When a 25 kg chassis slides into its pressure hull, its steel underside mustn't scratch the bore. It rides on two long feet; please design the port one, ten a year.

The hull's lands are bored 230 and 232 mm, with 2 to 3 mm chamfers, and the narrowest contact is 9 mm long, on the 232 mm ones. The chassis enters through a 239 mm mouth, where an end dome's O-rings seal; a plastic ring, 229.4 mm across, goes in just ahead of the feet. Heights are below the hull's axis, lengths from the fore end of the chassis's port bar. That bar is 12 mm wide and 310 mm long, centred 58 mm from the middle, with its underside at 81 mm. From 6 to 196 mm a keel plate covers it and brings the underside down to 93 mm. M3 threads wait at 21 and 101 mm in the plate, and at 216 and 286 mm in the bar. The chassis goes in and out both ways, dry, and must lie close to the bore once it's home.

The top has a step and the bottom is a slice of a cylinder, off to one side. Milling that from bar takes several set-ups; printed in PA12 it comes out in one piece, and nylon slides on metal without marking it.

The underside follows a radius of 114.8 mm, 0.2 mm less than the tightest land. On the 230 mm lands it follows the bore to within 0.02 mm across its 12 mm width, so the load spreads instead of bearing on an edge. On the 232 mm lands the inner edge touches first, with 0.1 mm open at the outer one, and in the mouth 0.4 mm. Half the chassis, taken at the foot's 30° slope, presses with about 142 N; if only a 2 mm strip carries it on a 9 mm land, that is 7.9 MPa, still little beside the 45 MPa or so that printed PA12 bears.

Both ends ramp up 1.5 mm over 8 mm, so with the lands' own chamfers the foot climbs on from either direction. From the mouth to the first 232 mm land it has to rise 3.5 mm, all that ramp and chamfer give together, so there the ring ahead lifts the chassis first. A notch 191 mm long takes the keel plate with 0.5 mm to spare at each end. The four M3 heads are countersunk into a 2.5 mm web deep in the foot, clear of the sliding face.

CAD program (CadQuery, mm):

```python
"""Port runner."""

import cadquery as cq

CLEAR = {2: 2.4, 3: 3.4, 4: 4.5, 5: 5.5, 6: 6.6, 8: 9}
SUNK_HEAD = 2.24
PRINT_PLAY = 0.25  # on printed seats
SPIGOT_BORE_R = 115
PLATE_T = 6
MID_PLATE_Y = 170
FORE_PLATE_Y = -146
RAIL_X, RAIL_Z = 58, -61
RAIL_W = 12
BEARER_H, BEARER_L = 20, MID_PLATE_Y - PLATE_T - FORE_PLATE_Y
BEARER_Y = FORE_PLATE_Y + BEARER_L / 2
KEEL = (130, 190, 12)
KEEL_Y = -45
RUNNER_R, RUNNER_RAMP, RUNNER_WEB, RUNNER_SCREWS = SPIGOT_BORE_R - 0.2, (1.5, 8), 2.5, (-125, -45, 70, 140)


def countersunk(m, depth, above):
    """The cutter for a screw whose head bears at the origin and whose shank runs up."""
    r, top = CLEAR[m] / 2, SUNK_HEAD * m / 2
    wall = [(0, depth), (r, depth), (r, top - r), (top, 0), (top, -above), (0, -above)]
    return cq.Workplane("XZ").polyline(wall).close().revolve(360, (0, 0, 0), (0, 1, 0))


KEEL_Z = RAIL_Z - BEARER_H - KEEL[2]
RUNNER_SEATS = [(RAIL_X, y, KEEL_Z - RUNNER_WEB + KEEL[2] * (y > KEEL_Y + KEEL[1] / 2)) for y in RUNNER_SCREWS]


def make_port_runner():
    """The chassis slides on two of these, so no steel touches the hull's seal faces. Built about the hull's middle, with z = 0 on its axis; y runs aft, and the bar's fore end is at y = -146"""
    (rise, run), y0, y1 = RUNNER_RAMP, FORE_PLATE_Y + 0.5, FORE_PLATE_Y + BEARER_L - 0.5
    bore = (
        cq.Workplane("XY")
        .polyline([
            (0, y0),
            (RUNNER_R - rise, y0),
            (RUNNER_R, y0 + run),
            (RUNNER_R, y1 - run),
            (RUNNER_R - rise, y1),
            (0, y1),
        ])
        .close()
        .revolve(360, (0, 0, 0), (0, 1, 0))
    )
    keel = (
        cq.Workplane("XY", origin=(0, KEEL_Y, KEEL_Z))
        .box(2 * KEEL[0], KEEL[1] + 4 * PRINT_PLAY, KEEL[2], centered=(True, True, False))
    )
    runner = (
        cq.Workplane("XY", origin=(RAIL_X, BEARER_Y, RAIL_Z - BEARER_H))
        .rect(RAIL_W, y1 - y0)
        .extrude(-2 * KEEL[2])
        .intersect(bore)
        .cut(keel)
    )
    screw = countersunk(3, RUNNER_WEB, above=2 * KEEL[2])
    for at in RUNNER_SEATS:
        runner = runner.cut(screw.translate(at))
    return runner


result = make_port_runner()
```
